- Ceiling of the door recess in a dome of white ABS V0; it must leave no gap for light.
- Datum: the dome's axis and the upright plane through it at the door.
- Its upper face is at 4,200 mm height, where the dome's outside radius is 2,904 mm.
- At the back it meets a 6 mm upright sheet, whose inner face is 2,404 mm from the axis.
- The recess's side sheets, 6 mm thick, end under it. Their outer faces are 407 mm left and 587 mm right of the door plane at the back, and both splay outward by 7°. At the back they turn outward, round a bend of 12 mm outside radius, into flanges on the front of the door frame.
- The opening in the dome's skin has round upper corners of 6 mm radius.
- A hollow rib, 30 mm high where the dome is widest and 28 mm here, runs down the skin on the door plane and is cut off open at this height.
- It carries its own weight and braces the recess. Two a year.

A flat lid on three walls is a sheet job: 6 mm ABS V0, cut on a router (a laser would char the edge and give off hydrogen cyanide), in the plastic of the parts around it so that all can be bonded.

The lid covers the top edges of both side sheets and of the sheet at the back, so each joint gets a full 6 mm of glue width. It is about 1.0 m wide at the back, 1.1 m at the front and 0.5 m deep.

The front edge follows the dome's radius. Two details come from the skin. The upper side edge at each front corner is rounded to 6 mm over its last 8 mm, so that it fills the opening's corner. A square corner would foul the 6 mm radius of the opening, and a notch to clear it would let in light through a quarter-round hole of 6 mm radius above the side sheet. On the door plane a rounded tongue stands 27 mm proud of the curve and closes the open end of the rib, which would otherwise let in light and dust.

At the back corners, where each side sheet bends away from the lid's edge, a hole about 7.5 mm long and up to 2.4 mm wide would let in light. Both are filled with the adhesive when the lid is bonded.

The part in OpenSCAD (millimetres):

```openscad
// Soffit. The origin is on the dome's axis, level with the lid's lower face (4,194 mm height); the door lies toward -Y.

$fn = 96;

DOME_R = 3000;
DOME_Z = 3350;
WALL_ARC = 3800;
WALL = 6;
RIB_H = 30;
RIB_FLAT = 28;
RIB_R = 45;
RIB_FLANK = 35;
RIB_DEPTH = 110;
DOOR_X = 90;
DOOR_Y = -2410;
RECESS_W = 984;
RECESS_TOP = 4200;
SPLAY = 7;
DOORWAY_R = 6;
ROUND_L = 8;  // the skin is 6.2 deep here

// The outside radius of the barrel at that height.
function wall_r(z) = DOME_R - WALL_ARC + sqrt(pow(WALL_ARC, 2) - pow(z - DOME_Z, 2));

function cheek_y(hand) = (RECESS_W / 2 + hand * DOOR_X) * cos(SPLAY) + DOOR_Y * sin(SPLAY);

// A rounded ridge with sloping flanks; its crest lies on the origin.
module rib_section() {
    top = RIB_FLAT / 2 + RIB_R * tan(45 - RIB_FLANK / 2);
    root = top + RIB_DEPTH * tan(RIB_FLANK);
    steps = 20;
    turn = 90 - RIB_FLANK;
    polygon(concat(
        [[root, -RIB_DEPTH]],
        [for (i = [0 : steps]) let (a = RIB_FLANK + turn * i / steps)
            [RIB_FLAT / 2 + RIB_R * cos(a), RIB_R * (sin(a) - 1)]],
        [for (i = [0 : steps]) let (a = 90 + turn * i / steps)
            [-RIB_FLAT / 2 + RIB_R * cos(a), RIB_R * (sin(a) - 1)]],
        [[-root, -RIB_DEPTH]]
    ));
}

module outline() {
    difference() {
        intersection() {
            circle(wall_r(RECESS_TOP), $fn = 1440);
            // adhesive fills the hole beside each back corner
            translate([-DOME_R / 2, DOOR_Y + WALL - DOME_R])
                square(DOME_R);
        }
        for (hand = [-1, 1])
            rotate(hand * SPLAY)
                translate([hand * (cheek_y(hand) + WALL + DOME_R / 2), -DOME_R])
                    square(DOME_R, center = true);
    }
    // closes the foot of the rib over the door
    translate([0, 3 - RIB_H - wall_r(RECESS_TOP)])
        rotate(180)
            rib_section();
}

// the upper side edges are rounded in front, to fill the round corners of the skin's opening
module edge_round(hand) {
    side = cheek_y(hand) + WALL;
    front = sqrt(pow(wall_r(RECESS_TOP), 2) - pow(side, 2));
    rotate([0, 0, hand * SPLAY])
        translate([hand * (side - DOORWAY_R), ROUND_L - front, WALL - DOORWAY_R])
            rotate([90, 0, 0])
                linear_extrude(height = 2 * ROUND_L)
                    difference() {
                        translate([hand * DOORWAY_R, DOORWAY_R])
                            square(2 * DOORWAY_R, center = true);
                        circle(DOORWAY_R + 0.05);  // a hair over, so that the round crosses both faces cleanly
                    }
}

difference() {
    linear_extrude(height = WALL)
        outline();
    for (hand = [-1, 1])
        edge_round(hand);
}
```
